The servo's lead leaves through a notch in the bottom cover's end wall, and this part must seal it there and hold it against a tug. Heights are from the servo's underside.

The wall is about 2.2 mm thick. The notch is open at the top, 5.2 mm wide at its foot (1.1 mm high up), with 1 mm corner radii and sides that lean out 3°. The case above closes it at 4.7 mm.

The lead is flat: three 1.25 mm cores, 1.2 mm apart, centred at 2.6 mm. It will be bonded in. The seam's gasket crosses over the lead, 0.9 mm inside the wall's outer face, and needs a channel 0.7 mm wide and 0.75 mm deep below the 4.7 mm face.

Outside the wall there are 3 mm for it, since the servo is tilted into its chassis. Mud and water; 200,000 a year.

Nitrile rubber, compression moulded, gives a soft plug that seals against wall, lead and gasket at once.

The neck follows the notch but is 0.25 mm larger at each side and at the foot, so pushing it down wedges it tight. Its top ends at 4.7 mm, level with the case's face, and carries the gasket's channel across it. About 0.8 mm of rubber remains between channel and lead.

The passage copies the flat lead: three 1.05 mm holes joined by a 0.3 mm slit, so each core is gripped by 0.1 mm a side. A side core forms it.

A flange 1.1 mm thick sits inside the wall. With the lead bonded in, a pull goes through that flange into the wall and not to the solder joints. Outside there is a 0.8 mm flange and a tapered nose that supports the lead where it bends. The nose stands out 2.4 mm.

The part in FreeCAD (millimetres):

```python
"""Grommet. Its origin is the middle of the servo's underside, with x out through the end wall; its top carries the gasket's groove across the notch, and the case above presses on it."""

import FreeCAD as App
import Part
from FreeCAD import Vector
from math import radians, sqrt, tan

LENGTH = 40.5
CORNER_R = 1
WALL = 1.1
LOWER_SEAM_Z = 4.5
FOOT_R = 0.5
ROOM_L, ROOM_W = 38.2, 17.7
LIP_PLAY = 0.1
GROOVE_W, GROOVE_H, SEAM_GAP = 0.7, 0.75, 0.2
SHUT_OFF = 3
SLIP = 0.1
WIRE_D = 1.25
WIRE_PITCH = 1.2
LEAD_Z = 2.6  # through the cover, so low that the servo tilts into its chassis opening
GROMMET_W, GROMMET_H, GROMMET_FLANGE, GROMMET_NOSE = 5.2, 2.8, 0.8, 2.4
GROMMET_SQUEEZE, GROMMET_GRIP, LEAD_WEB_T = 0.25, 0.1, 0.3  # a side, in the notch and on the lead


def seam_groove(z):
    """The gasket's groove along the foot of the lip at the end wall, up to the upper part's face."""
    corner = Vector(ROOM_L / 2 - LIP_PLAY, -ROOM_W / 2, z + SEAM_GAP - GROOVE_H)
    return Part.makeBox(GROOVE_W, ROOM_W, GROOVE_H, corner)


def grommet_neck(x, thickness, grow, bottom, top):
    """The notch in the cover's end wall, seen from outside; its sides lean out and wedge the grommet."""
    half = GROMMET_W / 2 + grow
    lean = (top - bottom) * tan(radians(SHUT_OFF))
    outline = Part.makePolygon([
        Vector(x, -half, bottom),
        Vector(x, half, bottom),
        Vector(x, half + lean, top),
        Vector(x, -half - lean, top),
        Vector(x, -half, bottom),
    ])
    neck = Part.Face(outline).extrude(Vector(thickness, 0, 0))
    corners = [e for e in neck.Edges if e.BoundBox.ZMax < bottom + 0.01 and e.BoundBox.YLength < 0.01]
    return neck.makeFillet(CORNER_R, corners)


def nose_outline(x, inset=0.0):
    """The nose's rounded rectangle at x, drawn in all round by inset."""
    y = GROMMET_W / 2 + GROMMET_SQUEEZE - inset
    z = GROMMET_H / 2 - inset
    r = 1 - inset
    k = r * (1 - sqrt(0.5))

    def at(py, pz):
        return Vector(x, py, LEAD_Z + pz)

    return Part.Wire([
        Part.LineSegment(at(-y + r, -z), at(y - r, -z)).toShape(),
        Part.Arc(at(y - r, -z), at(y - k, -z + k), at(y, -z + r)).toShape(),
        Part.LineSegment(at(y, -z + r), at(y, z - r)).toShape(),
        Part.Arc(at(y, z - r), at(y - k, z - k), at(y - r, z)).toShape(),
        Part.LineSegment(at(y - r, z), at(-y + r, z)).toShape(),
        Part.Arc(at(-y + r, z), at(-y + k, z - k), at(-y, z - r)).toShape(),
        Part.LineSegment(at(-y, z - r), at(-y, -z + r)).toShape(),
        Part.Arc(at(-y, -z + r), at(-y + k, -z + k), at(-y + r, -z)).toShape(),
    ])


def grommet_passage(reach=4):
    """The flat lead's way through the grommet, tight enough to seal it; bonded there, its pull goes by the inner flange into the wall."""
    r = WIRE_D / 2 - GROMMET_GRIP
    web = LEAD_WEB_T / 2
    d = sqrt(r**2 - web**2)  # from a wire's middle to where the web meets it
    p = WIRE_PITCH

    def at(y, z):
        return Vector(LENGTH / 2 - reach, y, LEAD_Z + z)

    outline = Part.Wire([
        Part.Arc(at(-p + d, web), at(-p - r, 0), at(-p + d, -web)).toShape(),
        Part.LineSegment(at(-p + d, -web), at(-d, -web)).toShape(),
        Part.Arc(at(-d, -web), at(0, -r), at(d, -web)).toShape(),
        Part.LineSegment(at(d, -web), at(p - d, -web)).toShape(),
        Part.Arc(at(p - d, -web), at(p + r, 0), at(p - d, web)).toShape(),
        Part.LineSegment(at(p - d, web), at(d, web)).toShape(),
        Part.Arc(at(d, web), at(0, r), at(-d, web)).toShape(),
        Part.LineSegment(at(-d, web), at(-p + d, web)).toShape(),
    ])
    return Part.Face(outline).extrude(Vector(2 * reach, 0, 0))


inner, outer, top = ROOM_L / 2 - WALL, LENGTH / 2, LOWER_SEAM_Z + SEAM_GAP
grommet = grommet_neck(inner, outer - inner, GROMMET_SQUEEZE, WALL - GROMMET_SQUEEZE, top)
for x, thickness, low, high in (
    (inner - WALL, WALL, WALL, top),
    (outer, GROMMET_FLANGE, FOOT_R, LEAD_Z + GROMMET_H / 2 + SLIP),
):
    grommet = grommet.fuse(grommet_neck(x, thickness, GROMMET_FLANGE, low, high))
nose = Part.makeLoft([
    nose_outline(outer),
    nose_outline(outer + GROMMET_NOSE, GROMMET_NOSE * tan(radians(SHUT_OFF))),
], True, True)
grommet = grommet.fuse(nose).removeSplitter()
grommet = grommet.cut(seam_groove(LOWER_SEAM_Z))
grommet = grommet.cut(grommet_passage())

result = grommet.removeSplitter()
Part.show(result)
```
